Centrifugal pump for crop spray: 20 litres a minute at 2 bar, 9,000 rpm, 0.15 N m. Design its wheel, which is driven by a ring magnet.

Heights in mm run rearward from the running face of a fixed thrust washer.

- Spindle: 4 diameter, fixed, right through. Seen from the rear, the wheel turns anticlockwise on it.
- Carbon bush, in the wheel's nose: flange 9 diameter, from 0.3 to 1.8; body 7 diameter, to 8.3.
- Ring magnet: 30 x 10 bore, from 20.5 to 32.5, inside a closed can. The can's spindle boss starts at 32.8.
- Chamber: 51.6 diameter, floor at -6. The washer's boss, 11.6 diameter, rises from the floor. Inlet 22 diameter. Behind, the chamber is free to 12.

Pressure pushes the wheel toward the inlet with about 100 N, which the bush takes. 20,000 a year.

Pressure sets the diameter. The vanes end at about 22.7 mm radius, where 9,000 rpm gives 21 m/s, and half the density times speed squared is about 2.3 bar. That is little above the 2 bar asked for, so the flow must be proved on a test rig.

Six curved vanes stand 12 mm high on a 2 mm back plate. There is no front shroud, so a simple tool parted at the plate releases them. They stop 1.5 mm short of the chamber's floor and start 9 mm from the axis, clear of the washer's boss.

A slim stem behind the plate carries the magnet and ends level with it, which leaves 0.3 mm to the can's boss. PPS with 40% glass resists the chemicals and keeps its size when wet. Bush seat and spindle bore are drilled after moulding: 7.1 mm for the bonded bush, 4.2 mm for running clearance.

The part in CadQuery (millimetres):

```python
"""Impeller. z runs rearward; the running face of the thrust washer is at z = 58.5."""

import math
import cadquery as cq

VOLUTE_FRONT = 50
SPINDLE_D = 4
END_PLAY = 0.3
THRUST_T = 1.5
THRUST_Z = VOLUTE_FRONT + 7
CARBON_D, CARBON_L, CARBON_Z = 7, 8, THRUST_Z + THRUST_T + END_PLAY
IMPELLER_NOSE = CARBON_Z + THRUST_T

# Hub and disc
impeller = (
    cq.Workplane("XZ")
    .polyline([(0, IMPELLER_NOSE), (5.2, IMPELLER_NOSE), (5.4, 66), (23, 66), (23, 68), (5.1, 68), (4.85, 91), (0, 91)])
    .close()
    .revolve(360, (0, 0), (0, 1))
)

# Six swept blades, drafted towards the front
blade_outline = (
    cq.Sketch()
    .polygon([(9, -1), (16, -3), (20, -9.5), (21.3, -8), (17.3, -1.4), (9, 1), (9, -1)])
    .vertices(cq.selectors.NearestToPointSelector((16, -3, 0)))
    .fillet(8)
    .reset()
    .vertices(cq.selectors.NearestToPointSelector((17.3, -1.4, 0)))
    .fillet(10)
    .reset()
)
blade = cq.Workplane("XY", origin=(0, 0, 66.5)).placeSketch(blade_outline).extrude(54 - 66.5, taper=1.2)
for k in range(6):
    impeller = impeller.union(blade.rotate((0, 0, 0), (0, 0, 1), 360 * k / 6))

# Spindle bore
impeller = impeller.faces(">Z").workplane(origin=(0, 0, 0)).hole(SPINDLE_D + 0.2)

# Seat of the carbon bush, with the drill's point
carbon_r = (CARBON_D + 0.1) / 2
carbon_end = IMPELLER_NOSE + CARBON_L - THRUST_T + 0.2
carbon_seat = (
    cq.Workplane("XZ")
    .polyline([
        (0, IMPELLER_NOSE),
        (carbon_r, IMPELLER_NOSE),
        (carbon_r, carbon_end),
        (0, carbon_end + carbon_r / math.tan(math.radians(59))),
    ])
    .close()
    .revolve(360, (0, 0), (0, 1))
)

result = impeller.cut(carbon_seat)
```
